Lamp lens for a rounded body corner. It serves the front left corner and, turned half round, the rear right: 400 a year. The opposite corners get a mirrored version, so tools would be needed twice.

- The cover is 3 mm thick, with an outer corner radius of 125 mm and walls that lean in by 2°. At its lower edge, 58 mm above the floor, the body is 1060 mm long and 708 mm wide. Its ends bow with a radius of 800 mm and run into the corners; the opening for the light lies partly on each curve.
- Its opening is 113 × 17 mm with R4.5 corners, as seen from straight ahead. It is centred 275 mm from the vehicle's middle and 81 mm above the floor.
- The light should face 29° outward from straight ahead.
- An LED board, 104 × 20 mm, with two holes 92 mm apart, is to be carried by the lens. A caster swings behind it, so the board's front may lie at most 27 mm behind the cover's outer surface.
- A rubber bumper below stands out 11 mm from the body.

People should see an evenly lit bar.

A shape that follows a leaning, rounded corner, in two hands and a few hundred a year, doesn't pay for moulds. I print it in translucent resin.

The bar is 112 × 16 mm seen from ahead, which leaves 0.5 mm all round in the opening. It stands 3 mm proud of the cover, well behind the bumper's 11 mm, so a wall meets rubber first. Its outer face follows the body's curve.

Behind the cover a flange of 140 × 22 mm follows the inner surface with a 0.15 mm gap for adhesive. The bond hides there, and the lens can't be pushed out forwards.

The back is flat and square to the 29° direction, 24 mm behind the cover's outer surface. The board screws onto it through two 2.4 mm pilot holes, 92 mm apart. Between them a hollow of 83 × 13 mm runs forward and leaves a front wall of about 3.5 mm. That distance lets the separate LEDs blend into one bar. But seen along the 29° direction the bar is about 127 mm long, and beyond the hollow it is solid, with no LED behind it: about 17 mm at the end near the vehicle's side and 27 mm at the other. Left bare, these ends would stay darker than the middle and the bar would be unevenly lit. So I have them painted opaque black before the lens is bonded in, on the front and on the edges down to the flange, which itself stays bare for the adhesive. That leaves an evenly lit bar 83 mm long.

The model, in CadQuery:

```python
"""Left lens."""

import math
import cadquery as cq

HALF_L, HALF_W, NOSE_R, CORNER_R = 530, 354, 800, 125  # outline at the hem
HEM_Z = 58
TOP_Z = 262
DRAFT = 2
WALL = 3
TRIM_TAPE = 0.15
LIGHT_Y, LIGHT_Z, LIGHT_W, LIGHT_H, LIGHT_R = 275, 81, 112, 16, 4  # the lens, seen from the front
LIGHT_TURN, LIGHT_SHIFT, LIGHT_FLANGE = 29, -6, 140
LED_SCREW_X = 46
LED_BACK = 24
LEAN = math.tan(math.radians(DRAFT))


def polar(r, angle):
    return r * math.cos(math.radians(angle)), r * math.sin(math.radians(angle))


def corner():
    """The centre of a corner's arc, and the angle at which the end's arc runs into it."""
    turn = math.asin((HALF_W - CORNER_R) / (NOSE_R - CORNER_R))
    return HALF_L - NOSE_R + (NOSE_R - CORNER_R) * math.cos(turn), HALF_W - CORNER_R, turn


def plan(inset):
    """Straight sides, bowed ends and round corners, seen from above."""
    cx, cy, turn = corner()
    r = CORNER_R - inset
    bx, by = cx + r * math.cos(turn), cy + r * math.sin(turn)
    return (
        cq.Workplane("XY", origin=(0, 0, HEM_Z))
        .moveTo(bx, -by)
        .threePointArc((HALF_L - inset, 0), (bx, by))
        .tangentArcPoint((cx, cy + r), relative=False)
        .lineTo(-cx, cy + r)
        .tangentArcPoint((-bx, by), relative=False)
        .threePointArc((inset - HALF_L, 0), (-bx, -by))
        .tangentArcPoint((-cx, -cy - r), relative=False)
        .lineTo(cx, -cy - r)
        .tangentArcPoint((bx, -by), relative=False)
        .close()
    )


def hull(inset):
    """The body, so far under the outer skin, with its shoulder left square."""
    return plan(inset).extrude(TOP_Z - inset - HEM_Z, taper=DRAFT)


def light_plane(end, side):
    """The plane that touches a corner's arc where its light faces; x runs level and y up."""
    cx, cy, _ = corner()
    nx, ny = polar(1, LIGHT_TURN)
    r = CORNER_R - (LIGHT_Z - HEM_Z) * LEAN
    origin = (end * (cx + r * nx - LIGHT_SHIFT * ny), side * (cy + r * ny + LIGHT_SHIFT * nx), LIGHT_Z)
    return cq.Plane(origin=origin, xDir=(-side * ny, end * nx, 0), normal=(end * nx, side * ny, 0))


def rounded(width, height, r):
    """A rectangle with round corners."""
    return cq.Sketch().rect(width, height).vertices().fillet(r)


side = -1

face = light_plane(-1, side)
front = cq.Workplane(face).workplane(offset=2 - LED_BACK).rect(400, 400).extrude(100)
bar = (
    cq.Workplane("YZ", origin=(-HALF_L, side * LIGHT_Y, LIGHT_Z))
    .placeSketch(rounded(LIGHT_W, LIGHT_H, LIGHT_R))
    .extrude(HALF_L / 2)
    .intersect(hull(-3))
    .intersect(front)
)
room = (
    cq.Workplane(face)
    .workplane(offset=-LED_BACK)
    .placeSketch(rounded(2 * LED_SCREW_X - 9, LIGHT_H - 3, 3))  # beyond its ends the bar is painted opaque black
    .extrude(2 * LED_BACK)
    .intersect(hull(0.5))
)
screws = (
    cq.Workplane(face)
    .workplane(offset=-LED_BACK)
    .pushPoints([(-LED_SCREW_X, 0), (LED_SCREW_X, 0)])
    .circle(2.4 / 2)
    .extrude(11)
)

result = (
    cq.Workplane(face)
    .workplane(offset=-LED_BACK)
    .placeSketch(rounded(LIGHT_FLANGE, LIGHT_H + 6, 4))
    .extrude(2 * LED_BACK)
    .intersect(hull(WALL + TRIM_TAPE))
    .union(bar)
    .cut(room)
    .cut(screws)
)
```
